Two columns that hold cuvettes stand on one common plate, which users lift out of a spectrophotometer's sample tray to clean it. Positions are x/y in mm from the tray's stud.
- The tray's floor is flat, with an M4 stud at 0/0 standing 11 mm up, and two 3 mm pins at 0/-55 and 10/55 standing 9 mm up.
- The floor is free from x -61 to 61 and y -169 to 88, but the drain at 0/-122 stays open.
- The columns stand at y ±38. Each covers x -10 to 14 and 20 mm along y, and is held by two M3 screws from below, at x 10 and 6 mm to either side of its middle.
- It comes out and goes back without tools, always the same way round, and the cuvettes return to their beams.
- Fingers push sideways with up to 3 N, 75 mm above the floor.
- Washed with water and 70% ethanol.
- 1,000 a year.

The plate has to lie flat, find its place again and come off by hand. It is a 124 mm length of 40 x 5 mm aluminium bar, sawn and drilled in a jig, so it needs no milling. Anodising protects it in washing, and black keeps reflections down.

Two 3.2 mm holes fit over the tray's pins, 110 mm apart along the plate, and set its position. One is 10 mm off the centre line, so the plate won't go on turned round, and sample and reference can't change places. The middle hole is 4.5 mm, loose on the stud, so that the pins alone locate. A thumb nut on the stud holds the plate down.

A push of 3 N at 75 mm tips with 225 N mm. Over the 20 mm from stud to edge the nut has to hold 11 N, which fingers tighten easily.

The columns' screws are countersunk from below, so their heads don't lift the plate. The countersinks are 1.75 mm deep and leave 3.25 mm of metal above them.

The model, in build123d:

```python
"""Holder plate."""

from build123d import *

UP = (Align.CENTER, Align.CENTER, Align.MIN)
CUT = Mode.SUBTRACT
CLEAR = {2: 2.4, 3: 3.4, 4: 4.5}
BEAMS = (-66, 10)
BEAM_MID = sum(BEAMS) / 2
PLATE_W, PLATE_L, PLATE_T, DOWEL_HOLE, SINK_D, DOWELS = 40, 124, 5, 3.2, 6.9, [(0, -55), (10, 55)]
HOLDER_SCREWS = [(10, -6), (10, 6)]


def rod(d, z0, z1, at=((0, 0),), mode=Mode.ADD):
    with Locations(*at), Locations((0, 0, z0)):
        Cylinder(d / 2, z1 - z0, align=UP, mode=mode)


def bore(d, z0, z1, at=((0, 0),)):
    rod(d, z0, z1, at, CUT)


with BuildPart() as plate:
    Box(PLATE_W, PLATE_L, PLATE_T, align=UP)
    bore(CLEAR[4], 0, PLATE_T)
    bore(DOWEL_HOLE, 0, PLATE_T, DOWELS)
    with Locations(*[Pos(x, y + beam - BEAM_MID) * Rot(180, 0, 0) for beam in BEAMS for x, y in HOLDER_SCREWS]):
        CounterSinkHole(CLEAR[3] / 2, SINK_D / 2, counter_sink_angle=90)

result = plate.part
```
